We need an end piece that closes a robot's carbon push rod and connects it to a steel joint.

The push tube is 18 mm outside and 15 mm inside. In six of the eight rods the joint is a universal joint with a 16 mm flat face and an M6 thread 7.5 mm deep. In the other two it is a rod end with a hexagonal face, 11 mm across flats, and an M6 thread 12 mm deep.

- Thrust: 2,000 N, push and pull, for two seconds at a time.
- When the rod is at its shortest, the drive screw's end, with a head 9.4 mm across, reaches 0.2 mm past the end of the tube. Nothing may stop it there.
- The rod's length counts, so the piece should add little.
- Yearly need: 8.

Both joints have M6 threads, so the plug carries its own stud and needs no loose screw. I turn it in one piece from 7075-T6, and cut the stud in the second chucking.

The stud is 7.5 mm long with its relief, the depth of the shallower joint. The relief, 4.6 mm across, is the weakest section: 2,000 N / 16.6 mm² = 120 MPa, about a quarter of the alloy's yield.

An 18 mm collar lies between tube and joint and passes the push from one to the other. It adds only 4 mm to the rod. A 14.8 × 12 mm spigot is glued into the tube; on a pull the epoxy carries 3.6 MPa.

The screw's end needs room, so the spigot is bored 10 mm wide, to 0.9 mm beyond the tube's end. That leaves 0.7 mm ahead of the screw, and a 3.1 mm floor behind the stud.

The part in build123d (millimetres):

```python
"""Rod plug."""

from build123d import *

LEAD_IN = 0.5
GLUE = 0.2  # on diameter
STUD = [(6, 6), (4.6, 1.5)]
PUSH_TUBE = (18, 15, 72)
PLUG_COLLAR = 4
PLUG_BORE = [(10, 12.9), (0, 10.6)]


def stepped(steps, top=0.0, inside=False):
    """Radius and height of each corner of turned steps (diameter, length), from the top down, with lead-in chamfers."""
    sign, points, z = -1 if inside else 1, [], top
    sizes = [sign * d for d, _ in steps]
    for k, (d, length) in enumerate(steps):
        above, below = (d > 0 and all(sizes[k] > other + 2.5 * LEAD_IN for other in others) for others in (sizes[:k], sizes[k + 1:]))
        r, edge = d / 2, d / 2 - sign * LEAD_IN
        points += [(edge, z), (r, z - LEAD_IN)] if above else [(r, z)]
        z = round(z - length, 3)
        points += [(r, z + LEAD_IN), (edge, z)] if below else [(r, z)]
    return points


def half_section(outside, bore=None, top=0.0):
    inner = stepped(bore or [(0, sum(length for _, length in outside))], top, inside=True)
    with BuildSketch(Plane.XZ) as section:
        Polygon(*inner, *stepped(outside, top)[::-1], align=None)
    return section.sketch


def plug_outside(collar):
    return [(PUSH_TUBE[1] - GLUE, 12), (collar, PLUG_COLLAR), *STUD[::-1]]


with BuildPart() as plug:
    revolve(half_section(plug_outside(PUSH_TUBE[0]), PLUG_BORE, top=12), Axis.Z)

result = plug.part
```
